This bracket joins a folding rotor arm to the right side beam of a drone. One sits at the rear and the same part, turned over, at the front: 2,000 a year. Datum is the middle of the upright pivot; x points outward, y to the frame's middle.

- Arm: root 55.8 mm high over its bushes, on an 8 mm pin. Spread, it points 32.5° from x, away from y, and rests on a face at x = -26. It folds 116° toward y.
- Beam: outer face at x = -46, falling 15° toward y. Along it, M6 screws at -3, 12 and 52 mm and 6 mm dowels at 42, all 17 mm either side of its centre line. Leads pass a 45 x 23 mm slot at 12.
- Latch: an 8 mm pin at (-35.7, -25.3), whose 6 mm stud pulls outward with up to 1,060 N.
- Leg, always below: M4 at (-40, 29), (-40, -13), (-19, 27), (-19, -11).

Peak thrust bends the pivot with 225 N m.

The bending moment decides the shape: a fork whose plates are as far apart as the arm's root allows. The gap is 56 mm, which leaves 0.2 mm of play. The plates are 11 mm thick, so the pin is held over 78 mm. With 67 mm between the plates' middles each takes 225 / 0.067 = 3.4 kN, or 38 MPa on the bore.

The outline, with its flange, fork nose and latch post, is the same over the height. I therefore extrude it in 6061-T6, cut 78 mm slices, and mill the fork's gap and the cable slot. The pin bores are reamed.

The flange is 12 mm thick and tapped right through for the six M6. The post's outer face is the arm's stop, and an 8 mm slot in it lets the stud swing.

Because the bracket is used either way up, both plates carry the leg's four threads.

The model, in build123d:

```python
"""Hinge bracket right."""

import math
from build123d import *

SLOPE = 15
HINGE_X = 196
ARM_SWEEP = 32.5
BEAM_X = 140
BEAM_W = 20
SCREW_WALL = 5
BOLT_Z, BRACKET_BOLTS, BRACKET_DOWEL, CABLE_WAY = 17, (-3, 12, 52), 42, 12  # from the hinge, along the beam; the pairs at -3 and 12 share the arm's lift, and the dowels lie past the leg mount's screws
FRAME_DOWEL = (6, 12)  # two of them carry the arm's pitching moment from bracket to beam
WAY = (45, 23, 6.5)
PIVOT_D = 8
PIVOT_L = 78
FORK_GAP, FORK_R, FORK_END, FORK_CORNER = 56, 20, 42, 8.5
FLANGE_T, FLANGE_END = 12, 62
POST_X, POST_Y, POST_H = -26, (-46, -18), 32
LINK_SLOT, LINK_SLOT_FLOOR = 8, -38.5
MOUNT_AT, MOUNT_SCREWS = (-30, 8), ((-10, 21), (-10, -21), (11, 19), (11, -19))
ANCHOR_AT = (-16.5, -40.5)
LATCH_PIN_D = 8
PITCH = {3: 0.5, 4: 0.7, 5: 0.8, 6: 1.0, 8: 1.25}
X = Vector(1, 0, 0)
Z = Vector(0, 0, 1)
UP = (Align.CENTER, Align.CENTER, Align.MIN)
SIDES = (1, -1)


def tan(angle):
    return math.tan(math.radians(angle))


def point(frame, *at):
    return (frame * Pos(*at)).position


def toward(at, along):
    """A frame at a point, with z along a direction."""
    return Plane(origin=at, z_dir=along).location


BEAM_OUT = BEAM_X + BEAM_W / 2
FLANGE_BACK = BEAM_OUT - HINGE_X
FLANGE_FACE = FLANGE_BACK + FLANGE_T
ARM_IN_BRACKET, BEAM_IN_BRACKET = Rot(0, 0, -ARM_SWEEP), Pos(FLANGE_BACK, 0, 0) * Rot(SLOPE, 0, 0)


def hole(at, along, d, depth, tap=False, ream=False, sink=0, run_on=3):
    return dict(at=Vector(at), along=Vector(along).normalized(), d=d, depth=depth, tap=tap, ream=ream, sink=sink, run_on=run_on)


def rod(at, along, d, length, mode=Mode.ADD, draft=0):
    """A round boss or bore from a point along a direction; draft narrows it on its way."""
    with Locations(toward(at, along)):
        if draft:
            Cone(d / 2, d / 2 - length * tan(draft), length, align=UP, mode=mode)
        else:
            Cylinder(d / 2, length, align=UP, mode=mode)


def drill(holes):
    """Drilled holes with the drill's point; a tapped one runs on some pitches at its core size."""
    drills = []
    for h in holes:
        core, full = (h["d"] - PITCH[h["d"]], h["depth"] + h["run_on"] * PITCH[h["d"]]) if h["tap"] else (h["d"], h["depth"])
        mouth = [(h["sink"] / 2, -1), (h["sink"] / 2, 0), (h["d"] / 2, (h["sink"] - h["d"]) / 2)] if h["sink"] else [(h["d"] / 2, -1)]
        thread = [(h["d"] / 2, h["depth"]), (core / 2, h["depth"])] if h["tap"] else []
        drills.append(toward(h["at"], h["along"]) * turned([(0, -1), *mouth, *thread, (core / 2, full), (0, full + 0.3 * core)]))
    add(drills, mode=Mode.SUBTRACT)


def turned(profile):
    """A body of revolution about z from (r, z) points."""
    with BuildPart() as p:
        with BuildSketch(Plane.XZ):
            Polygon(*profile, align=None)
        revolve(axis=Axis.Z)
    return p.part


def block(x, y, z, mode=Mode.ADD):
    with Locations((sum(x) / 2, sum(y) / 2, sum(z) / 2)):
        Box(abs(x[1] - x[0]), abs(y[1] - y[0]), abs(z[1] - z[0]), mode=mode)


ANCHOR = point(ARM_IN_BRACKET, *ANCHOR_AT, 0)


def bracket_outline():
    with BuildSketch() as s:
        with BuildLine():
            nose = Vector(FLANGE_FACE, FORK_END)
            touch = nose.normalized().rotate(Axis.Z, -math.degrees(math.acos(FORK_R / nose.length))) * FORK_R
            Polyline(touch, nose, (FLANGE_FACE, FLANGE_END), (FLANGE_BACK, FLANGE_END), (FLANGE_BACK, POST_Y[0]), (POST_X, POST_Y[0]), (POST_X, -FORK_R), (0, -FORK_R))
            ThreePointArc((0, -FORK_R), (FORK_R, 0), touch)
        make_face()
        fillet([v for v in s.vertices() if v.X < POST_X + 0.1], 1)
    return s.sketch


def flange_holes(hand):
    """From the back of the flange; hand -1 is the mirror image in z."""
    flip = lambda v: Vector(v.X, v.Y, hand * v.Z)
    holes = [hole(flip(point(BEAM_IN_BRACKET, 0, run, z)), X, 6, FLANGE_T + 2, tap=True) for run in BRACKET_BOLTS for z in (BOLT_Z, -BOLT_Z)]
    return holes + [hole(flip(point(BEAM_IN_BRACKET, 0, BRACKET_DOWEL, z)), X, FRAME_DOWEL[0], FRAME_DOWEL[1] - SCREW_WALL + 0.5, ream=True) for z in (BOLT_Z, -BOLT_Z)]


def way_plane(hand):
    """The back of the flange at the middle of the cable way, with x along the beam."""
    return Plane.YZ.offset(FLANGE_BACK) * Rot(0, 0, hand * SLOPE) * Pos(CABLE_WAY, 0)


def mount_holes(side):
    """For the leg mount. Both plates have them, since the bracket serves at the rear and, turned over, at the front."""
    return [hole((MOUNT_AT[0] + x, MOUNT_AT[1] + y, side * PIVOT_L / 2), Z * -side, 4, 12.5, tap=True) for x, y in MOUNT_SCREWS]


BRACKET_BORES = [hole(Z * PIVOT_L / 2, -Z, PIVOT_D, PIVOT_L + 1, ream=True), hole(ANCHOR + Z * POST_H / 2, -Z, LATCH_PIN_D, POST_H + 1, ream=True)]
hand = -1

with BuildPart() as p:
    extrude(bracket_outline(), PIVOT_L / 2, both=True)
    with BuildSketch(Plane.YZ.offset(FLANGE_FACE)):
        with Locations((POST_Y[1], 0)):
            RectangleRounded(100, FORK_GAP, FORK_CORNER, align=(Align.MIN, Align.CENTER))
    extrude(amount=FORK_R - FLANGE_FACE, mode=Mode.SUBTRACT)
    block((POST_X, 30), (-60, 0), (-FORK_GAP / 2, FORK_GAP / 2), Mode.SUBTRACT)
    block((LINK_SLOT_FLOOR, 0), (-60, POST_Y[1]), (-LINK_SLOT / 2, LINK_SLOT / 2), Mode.SUBTRACT)
    rod((LINK_SLOT_FLOOR, POST_Y[1], 0), X, LINK_SLOT, 20, Mode.SUBTRACT)
    for s in SIDES:
        block((-60, 0), (-60, -FORK_R), (s * POST_H / 2, s * 50), Mode.SUBTRACT)
    with BuildSketch(way_plane(hand)):
        RectangleRounded(*WAY)
    extrude(amount=FLANGE_T, mode=Mode.SUBTRACT)
    drill([*BRACKET_BORES, *mount_holes(1), *mount_holes(-1), *flange_holes(hand)])

result = p.part
```
